Four 4.5 mm motor leads pass through the middle of a robot's forearm drive, and must not touch the hollow shaft that spins round them at up to 3,750 rpm. The guard between them turns with the forearm, through 340° in all: it is held in an aluminium hub by a Ø19.5 H7 hole 10 mm deep, whose floor is zero and has a Ø17 way through, then runs inside the shaft's Ø21.5 bore from 84 to 235 mm, and is steadied by a plain bearing for Ø20 from 237 to 240 mm, beyond which an end grommet needs at least 4 mm. Yearly need: 200.

Little room is left between leads and shaft, so the wall has to be thin and straight. Precision 304 tube of Ø20 × 1.5 leaves 0.75 mm all round inside the shaft and a Ø17 bore. Four 4.5 mm leads bunch to about 11 mm, so they can twist in it.

The tube's outside serves as it is, polished, in the plain bearing. Only the ends are turned. The first 11 mm are brought down to Ø19.53, which gives the press fit a known diameter; the end stops on the hole's floor, with 1 mm of the seat left outside so that the step never touches the hub. The bores of tube and hub then match, with no ledge for the leads to catch on.

At the far end a 2 mm cone guides the tube into its bearing. The length of 246 mm leaves 6 mm beyond the bearing for the grommet.

CAD program (build123d, mm):

```python
"""Roll tube."""

import math
from build123d import *

LEAD_IN = 0.5
STOCK = 3  # on cast faces that are machined
POINT = 0.3  # a drill's cone, in diameters
SIDES = {"+X": (1, 0, 0), "-X": (-1, 0, 0), "+Y": (0, 1, 0), "-Y": (0, -1, 0), "+Z": (0, 0, 1), "-Z": (0, 0, -1)}
DOWN = (Align.CENTER, Align.CENTER, Align.MAX)


def spot(side, level, point=(0, 0)):
    """A point on a face that looks to that side; the point's two numbers are the other two axes, in order."""
    a, b = point
    return {"X": (level, a, b), "Y": (a, level, b), "Z": (a, b, level)}[side[1]]


def facing(side, level, point=(0, 0)):
    return Plane(spot(side, level, point), x_dir=(0, 1, 0) if side[1] == "X" else (1, 0, 0), z_dir=SIDES[side])


def outline(corners, plane=Plane.XY):
    """A face through corners (u, v); a third number rounds the corner, or chamfers it if it is negative."""
    corners, ends = [c for c, before in zip(corners, corners[-1:] + corners) if math.dist(c[:2], before[:2]) > 1e-6], []
    for k, corner in enumerate(corners):
        here, size = Vector(*corner[:2]), corner[2] if len(corner) > 2 else 0
        back, on = ((Vector(*corners[i % len(corners)][:2]) - here).normalized() for i in (k - 1, k + 1))
        half = math.radians(back.get_angle(on)) / 2
        cut = size / math.tan(half) if size > 0 else -size
        crown = here + (back + on).normalized() * (size / math.sin(half) - size) if size > 0 else None
        ends.append((here + back * cut, crown, here + on * cut))
    edges = []
    for (a, crown, b), (following, _, _) in zip(ends, ends[1:] + ends[:1]):
        if (b - a).length > 1e-6:
            edges.append(Edge.make_line(a, b) if crown is None else Edge.make_three_point_arc(a, crown, b))
        if (following - b).length > 1e-6:
            edges.append(Edge.make_line(b, following))
    face = Face(Wire(edges))
    return plane * (face if face.normal_at().Z > 0 else -face)


def turned(profile, at=Plane.XY, mode=Mode.ADD):
    """Revolves a profile of (radius, height) about the plane's normal."""
    revolve(at * outline(profile, Plane.XZ), Axis(at.origin, at.z_dir), mode=mode)


def rounded_box(w, h, r, at=(0, 0), plane=Plane.XY):
    return outline([(at[0] + i * w / 2, at[1] + j * h / 2, r) for i, j in ((-1, -1), (1, -1), (1, 1), (-1, 1))], plane)


def cutter(cut):
    r, depth = cut.d / 2, cut.depth + (0.2 if cut.through else 0)
    with BuildPart() as tool:
        if cut.kind == "groove":
            extrude(cut.line(r), -depth)
            extrude(cut.line(-r), -depth, mode=Mode.SUBTRACT)
        elif cut.kind == "slot":
            extrude(cut.line(r), -depth)
        elif cut.kind == "lead-in" and cut.size:
            extrude(rounded_box(*(v + 2 * LEAD_IN for v in cut.size), r + LEAD_IN), -depth, taper=45)
        elif cut.size:
            extrude(rounded_box(*cut.size, r), -depth)
        elif cut.kind == "spigot":
            turned([(0, 0), (r, 0), (r, -depth), (cut.inner / 2, -depth), (cut.inner / 2, -STOCK, -LEAD_IN), (0, -STOCK)])
        elif cut.kind == "seat":
            turned([(0, 0), (r + LEAD_IN, 0), (r, -LEAD_IN), (r, -depth), (0, -depth)])
        elif cut.kind == "lead-in":
            turned([(0, 0), (r + LEAD_IN, 0), (r - LEAD_IN, -depth), (0, -depth)])
        elif cut.kind == "countersink":
            turned([(0, 0), (cut.inner / 2, 0), (r, r - cut.inner / 2), (r, -depth), (0, -depth)])
        elif cut.kind == "tap" and not cut.through:
            core, floor = r - cut.pitch / 2, depth + 2 * cut.pitch
            turned([(0, 0), (r, 0), (r, -depth), (core, -depth), (core, -floor), (0, -floor - 2 * core * POINT)])
        elif cut.kind in ("drill", "ream") and not cut.through:
            turned([(0, 0), (r, 0), (r, -depth), (0, -depth - cut.d * POINT)])
        else:
            Cylinder(r, depth, align=DOWN)
    return tool.part


def machined(cuts, turn=Location()):
    tools = [turn * facing(cut.side, cut.level, p).location * tool for cut in cuts for tool in [cutter(cut)] for p in cut.points]
    if tools:
        add(tools, mode=Mode.SUBTRACT)


ROLL_BUSH = (20, 22, 3)
ROLL_TUBE_D, ROLL_TUBE_WALL, ROLL_TUBE_L, ROLL_TUBE_SEAT, ROLL_TUBE_IN = ROLL_BUSH[0], 1.5, 246, 19.5, 10  # pressed into the hub against a lip
ROLL_TUBE_BORE_R = ROLL_TUBE_D / 2 - ROLL_TUBE_WALL
ROLL_TUBE_PROFILE = [(ROLL_TUBE_BORE_R, 0), (ROLL_TUBE_SEAT / 2 + 0.015, 0, -0.3), (ROLL_TUBE_SEAT / 2 + 0.015, ROLL_TUBE_IN + 1), (ROLL_TUBE_D / 2, ROLL_TUBE_IN + 1),
                     (ROLL_TUBE_D / 2, ROLL_TUBE_L - 2), (ROLL_TUBE_D / 2 - 0.7, ROLL_TUBE_L), (ROLL_TUBE_BORE_R, ROLL_TUBE_L)]
profile = ROLL_TUBE_PROFILE
cuts = ()

with BuildPart() as piece:
    turned(profile)
    machined(cuts)

result = piece.part
```
